Two ball bearings share a gearhead bore, 16.008 mm across behind the front one, and a wave washer between them takes out their clearance. Something has to back that washer.

- Datum: the rear face of a snap ring in the bore, 13.1 mm inside diameter.
- The rear bearing's outer ring begins 4.8 mm behind the datum.
- The wave washer, 12.5 × 15.7 mm, lies on that ring and needs 0.8 mm of axial room to give 25 N.
- A 10 mm spacer turns on the axis at up to 180 rpm and must not be touched.
- The part goes in loose from behind and stays still in use.
- Light grease, indoors; 5,000 a year.

The room left between snap ring and washer is 4.8 − 0.8 = 4.0 mm, and this length sets the preload. A plain sleeve does the job, turned from 11SMnPb30 bar, faced to length, tumbled and oiled.

The outside is 15.9 mm, so it drops through the bore with 0.1 mm of play yet cannot lie far off centre. The bore is 12.8 mm. It supports nearly the whole width of the washer, reaches just inside the snap ring, and stands 1.4 mm clear of the turning spacer. Its wall of 1.55 mm is ample for 25 N. All four edges are broken by 0.15 mm, so that no burr tilts the sleeve or scores the bearing bore.

The part in build123d (millimetres):

```python
"""Preload sleeve. Backs the wave washer that spreads the outer rings of the output bearings.

The sleeve is drawn with z = 0 at its rear end, on the wave washer; its front end, at z = 4, meets the snap ring's rear face.
Stations (names that end in _z) are measured forward from the rear face of the front bearing.
"""

from build123d import *

planet_width = 8
planet_z = -24
washer_t = 0.3
planet_play = 0.1
carrier_t = 4
output_bearing = (8, 16, 5)  # 688 ZZ
outer_bearing_z = 0
collar_t = 0.4
spacer_edge = 0.15
sleeve_d, sleeve_bore = 15.9, 12.8
shim_t = 0.2
snap_t = 1.2
wave_gap = 0.8
carrier_z = planet_z + planet_width + washer_t + planet_play
inner_bearing_z = carrier_z + carrier_t + collar_t
wave_z = inner_bearing_z + output_bearing[2]
snap_z = outer_bearing_z - shim_t - snap_t


def sleeve_section(bore, outside, length, edge, z=0):
    """A plain ring's section, with its four edges broken."""
    with BuildSketch(Plane.XZ) as section:
        with Locations((bore / 2, z)):
            Rectangle((outside - bore) / 2, length, align=Align.MIN)
        if edge:
            chamfer(section.vertices(), edge)
    return section.sketch


with BuildPart() as sleeve:
    revolve(sleeve_section(sleeve_bore, sleeve_d, snap_z - wave_z - wave_gap, spacer_edge), Axis.Z)

result = sleeve.part
```
